The spray nozzles of our drone hang well below the rotors. This part carries one nozzle and guides its hose.

Datum: the shoulder inside the socket above; measure downward.
- Socket: 14.1 mm bore from the shoulder to its mouth at 26.7 mm. The part is glued into it.
- Nozzle holder: takes a 14 mm round end, with its floor at 104 mm. An M3 set screw at 99.5 mm reaches in to a radius of 6.5 mm. The nozzle is turned to face straight out to the craft's left or right, not along the arm, so the screw's direction varies.
- Hose: 6 mm outside. It comes from the arm's side, slanting down at about 45°, crosses the part's wall near 44 mm and runs down the middle to the nozzle.

Hirers will kick it: allow 20 N sideways at the nozzle's tip, 161 mm down. Wet with chemicals. 1,600 a year.

It must hold a nozzle outside and pass a hose inside, so it is a piece of tube: 6061-T6, 14 mm outside, 10 mm inside, sawn 104 mm long. The 10 mm bore gives the 6 mm hose room to turn downward.

The hose enters through a slot in one wall, 7 mm wide and 28 mm long, centred at 44 mm. The length lets the hose slant in without a kink. This is also the weakest place. At the slot's top, 30 mm down, the kick gives 20 × 0.131 = 2.6 N m, and the slotted section sees about 24 MPa. The slot begins 3 mm below the socket's mouth, so the seat in the socket stays whole.

For the set screw I turn a groove all round, 3.15 mm wide and 13 mm in diameter. A single dimple would fix the nozzle's direction, while the groove holds it at any angle and leaves a 1.5 mm wall.

CAD program (build123d, mm):

```python
"""Drop rod. z points up, the socket's shoulder is at z = -49, and the arm's side is -x."""

from build123d import *

ROD_D, ROD_BORE, ROD_SPAN = 14, 10, (-153, -49)
ROD_SLOT_Z, ROD_SLOT = -93, (28, 7)
ROD_GROOVE_Z = -148.5
ROD_GROOVE_D = 13
ROD_GROOVE_W = 3.15
Z = Vector(0, 0, 1)
ON_BASE = (Align.CENTER, Align.CENTER, Align.MIN)


def seats(at, along):
    """One point or a list of them, with z along a hole."""
    return [Plane(Vector(p), z_dir=along) for p in (at if isinstance(at, list) else [at])]


def rod(at, along, d, length, mode=Mode.ADD):
    with Locations(seats(at, along)):
        Cylinder(d / 2, length, align=ON_BASE, mode=mode)


def hole(at, along, d, depth):
    rod(at, along, d, depth, Mode.SUBTRACT)


def ring(d, bore, height):
    with BuildPart() as part:
        Cylinder(d / 2, height, align=ON_BASE)
        hole((0, 0, 0), Z, bore, height)
    return part.part


with BuildPart() as part:
    with Locations((0, 0, ROD_SPAN[0])):
        add(ring(ROD_D, ROD_BORE, ROD_SPAN[1] - ROD_SPAN[0]))
    with BuildSketch(Plane.YZ):
        with Locations((0, ROD_SLOT_Z)):
            SlotOverall(*ROD_SLOT, rotation=90)
    extrude(amount=-ROD_D, mode=Mode.SUBTRACT)
    with Locations((0, 0, ROD_GROOVE_Z - ROD_GROOVE_W / 2)):
        add(ring(ROD_D + 1, ROD_GROOVE_D, ROD_GROOVE_W), mode=Mode.SUBTRACT)

result = part.part
```
